- Houses a flat sensor lead, 2 wide and 0.12 thick, that winds and unwinds as a joint turns 131 deg. It keeps the lead out of the gears and their grease.
- Datum: joint axis; z = 0 is the top of the output gear.
- The lead's inner end turns with a spool of 12.8 diameter on the axis, z = 0 to 3.8. About 125 mm of lead lies in 2 to 2.6 turns.
- A bearing of 16 diameter starts at z = 4.0 on the axis.
- A gear of 21.7 diameter turns 19.5 from the axis, at 75 deg, z = 0.4 to 3.2.
- The lead leaves through a 5.1 hole in the lid, at radius 13.8 and 8 deg. The lid lies between z = 6.0 and 9.8.
- The case is bored to 33 diameter round the joint axis. It offers three round seats, 5 wide, at radius 16 and 150, 240 and 330 deg, from z = 3.8 up to the lid.
- 200 a year.

Space is short on the gear's side and free opposite it, so the chamber is round but sits 3.5 mm off the joint axis. Its radius is 10.9 mm with a 0.8 wall. On the axis it would cut 3 mm into the gear; here it clears it by 0.46. The narrowest place beside the spool is still 1.0 mm, enough for several layers of a 0.12 mm lead.

The chamber is 2.4 mm high for a lead 2 mm wide. Its roof stops short on the gear's side, where the bearing covers the gap. A duct leads from the wall into a chimney of 3 mm bore, which passes the lid. The cut that shortens the roof is 18 mm wide, and clears the chimney's foot by 1.3 mm. At the chamber's full width of 21.8 mm it would bite into that foot and leave only 0.3 mm of wall there, too thin to sinter soundly.

Chamber, duct and chimney in one piece can't be moulded without splitting it, so it is sintered in PA12, and the loose powder is blown out through the chimney. Three ears drop into the case's seats, and the lid keeps them there with 0.25 mm of play.

The part in build123d (millimetres):

```python
"""Lead cassette. Shuts the gauges' lead off from the gears: a chamber round the spool, which the top bearing closes, a duct, and a chimney through the lid.
The joint axis is x = y = 0. The output gear's top, z = 0 in the brief, lies at z = 9.6 here."""

import math
from build123d import *

SLOW_ANGLE = 75
TOP_BEARING = (8, 16, 5)
SPOOL_D = 12.8
CHAMBER_R, CHAMBER_OFF, CHAMBER_Z = 10.9, 3.5, (11, 13.4)       # its middle lies off the axis, away from the gears
CASSETTE_WALL, CASSETTE_PLAY = 0.8, 0.25
EAR_R, EAR_ANGLES, EAR_SEAT_D = 16, (150, 240, 330), 5          # three ears lie in the gearcase's wall, under the lid
FLEX_HOLE = (13.8, 8)                       # the radius and angle at which a chimney takes the lead through the lid
CHIMNEY_D = (3, 4.6)
ROOF_CUT_W = 18                             # shortens the roof on the gears' side, and stays clear of the chimney's foot
CASE_H = 15.6
LID_T = 3.8
LID_TOP = CASE_H + LID_T
ON_FLOOR = (Align.CENTER, Align.CENTER, Align.MIN)


def polar(radius, angle, centre=(0, 0)):
    return centre[0] + radius * math.cos(math.radians(angle)), centre[1] + radius * math.sin(math.radians(angle))


def bearing_to(a, b):
    return math.degrees(math.atan2(b[1] - a[1], b[0] - a[0]))


FLEX_AT, CHAMBER_AT = polar(*FLEX_HOLE), polar(-CHAMBER_OFF, SLOW_ANGLE)
FLEX_EXIT = bearing_to(CHAMBER_AT, FLEX_AT) - math.degrees(math.acos(CHAMBER_R / math.dist(CHAMBER_AT, FLEX_AT)))      # where the lead leaves the chamber's wall
EARS = [polar(EAR_R, a) for a in EAR_ANGLES]


def posts(places, d, zs, mode=Mode.ADD):
    """Upright cylinders between two heights, in the part that is being built."""
    with Locations(*[(x, y, min(zs)) for x, y in places]):
        Cylinder(d / 2, abs(zs[1] - zs[0]), align=ON_FLOOR, mode=mode)


def bores(places, d, zs):
    posts(places, d, zs, Mode.SUBTRACT)


def pear(a, ra, b, rb, z=0):
    """The outline round two circles."""
    along, flank = bearing_to(a, b), math.degrees(math.acos((ra - rb) / math.dist(a, b)))
    head, tail = [polar(ra, along + turn, a) for turn in (flank, 180, -flank)], [polar(rb, along + turn, b) for turn in (-flank, 0, flank)]
    with BuildSketch(Plane.XY.offset(z)) as sketch:
        with BuildLine():
            for arc, then in ((head, tail), (tail, head)):
                ThreePointArc(*arc)
                Line(arc[-1], then[0])
        make_face()
    return sketch.sketch


(floor, roof), top = CHAMBER_Z, CASE_H - CASSETTE_PLAY
bottom, mouth = floor - CASSETTE_WALL, CHIMNEY_D[0]
with BuildPart() as part:
    extrude(pear(CHAMBER_AT, CHAMBER_R + CASSETTE_WALL, FLEX_AT, CHIMNEY_D[1] / 2 + 0.1, bottom), top - bottom, dir=(0, 0, 1))
    with BuildSketch(Plane.XY.offset(roof)):
        for angle, ear in zip(EAR_ANGLES, EARS):
            SlotCenterPoint(polar(EAR_R / 2, angle), ear, EAR_SEAT_D - 2 * CASSETTE_PLAY)
    extrude(amount=top - roof)
    posts([FLEX_AT], CHIMNEY_D[1], (top, LID_TOP))
    bores([CHAMBER_AT], 2 * CHAMBER_R, CHAMBER_Z)
    extrude(pear(polar(CHAMBER_R - mouth - 0.2, FLEX_EXIT, CHAMBER_AT), mouth, FLEX_AT, mouth / 2 + 0.1, floor), roof - floor, dir=(0, 0, 1), mode=Mode.SUBTRACT)
    bores([FLEX_AT], mouth, (roof, LID_TOP))
    bores([(0, 0)], SPOOL_D + 2 * CASSETTE_PLAY + 0.2, (bottom, floor))
    # the roof lies round the top bearing, and stops short on the gears' side, where the bearing covers the chamber
    bores([(0, 0)], TOP_BEARING[1] + 2 * CASSETTE_PLAY, (roof, top))
    with Locations(Location((*polar(TOP_BEARING[1] / 3, SLOW_ANGLE), roof), (0, 0, SLOW_ANGLE))):
        Box(CHAMBER_R, ROOF_CUT_W, top - roof, align=(Align.MIN, Align.CENTER, Align.MIN), mode=Mode.SUBTRACT)

result = part.part
```
